Four feet hold a 0.7 kg toy sewing machine on a smooth table while a child cranks it, which pulls upward on a foot with up to 4.5 N. Each goes by hand into a 5.5 mm hole in a 1 mm steel strap whose underside is 6 mm above the table, with 18 mm of room around the hole's centre below the strap and 15 mm of height above it. Above the strap the base's side wall passes the hole on one side, 4.8 mm from its centre at 1.2 mm up and 4.3 mm at 3 mm up. The foot must let go when a finger lifts its edge, must not mark the table, and is needed 200,000 times a year.

A 4.5 N pull calls for suction rather than weight. The outer 1 mm of the 26 mm cup lies on the table as its seal. The hollow within is 24 mm across and covers 452 mm², so it needs only 4.5 / 452 = 0.010 MPa below air pressure, about a tenth of an atmosphere.

Natural rubber, compression moulded, gives a soft lip and lets the undercut head strip from the mould. Plain natural rubber can stain a varnished table through its amine antioxidant, so the foot is moulded from a non-staining compound with a phenolic one instead. That guards less well against ozone, which cracks stretched rubber, but the foot is hardly stretched in use, and a new one goes in by hand. The cup is hollowed 3.6 mm deep at its middle and thins to a lip 0.6 mm high, which follows the table and can be lifted with a finger.

Above the cup, a neck 5.5 mm across and 1 mm long fills the strap's hole. The head over it is 8.7 mm across, so it catches 1.6 mm of steel all round and clears the base's wall by 0.4 mm. It tapers to 3.9 mm at its tip, which starts it into the hole. No other fastener is needed.

CAD program (FreeCAD, mm):

```python
"""Suction foot, of non-staining natural rubber (phenolic antioxidant)."""

import math

import FreeCAD as App
import Part
from FreeCAD import Vector

RIM_Z = 7
CUP_D = 26
LIP_H = 0.6
NECK_D = 5.5
STRAP_T = 1

r, neck, top = CUP_D / 2, NECK_D / 2, RIM_Z - STRAP_T


def fillet_points(before, corner, after, radius):
    """Start, middle and end of the arc that rounds a corner."""
    u = (before - corner).normalize()
    v = (after - corner).normalize()
    half = u.getAngle(v) / 2
    setback = radius / math.tan(half)
    middle = corner + (u + v).normalize() * (radius / math.sin(half) - radius)
    return corner + u * setback, middle, corner + v * setback


cup = fillet_points(Vector(0, 0, 3.6), Vector(8, 0, 3.6), Vector(r - 1, 0, 0), 8)
shoulder = fillet_points(Vector(r, 0, LIP_H), Vector(9, 0, top), Vector(neck, 0, top), 5)

lip = Part.makePolygon([
    cup[2], Vector(r - 1, 0, 0), Vector(r, 0, 0), Vector(r, 0, LIP_H), shoulder[0],
])
stem = Part.makePolygon([
    shoulder[2], Vector(neck, 0, top),
    Vector(neck, 0, RIM_Z), Vector(neck + 1.6, 0, RIM_Z), Vector(neck + 1.6, 0, RIM_Z + 1.2),
    Vector(neck - 0.8, 0, RIM_Z + 3.8), Vector(0, 0, RIM_Z + 3.8), Vector(0, 0, 3.6),
    cup[0],
])

profile = Part.Face(Part.Wire(
    [Part.Arc(*cup).toShape()] + lip.Edges + [Part.Arc(*shoulder).toShape()] + stem.Edges
))

result = profile.revolve(Vector(0, 0, 0), Vector(0, 0, 1), 360)
Part.show(result)
```
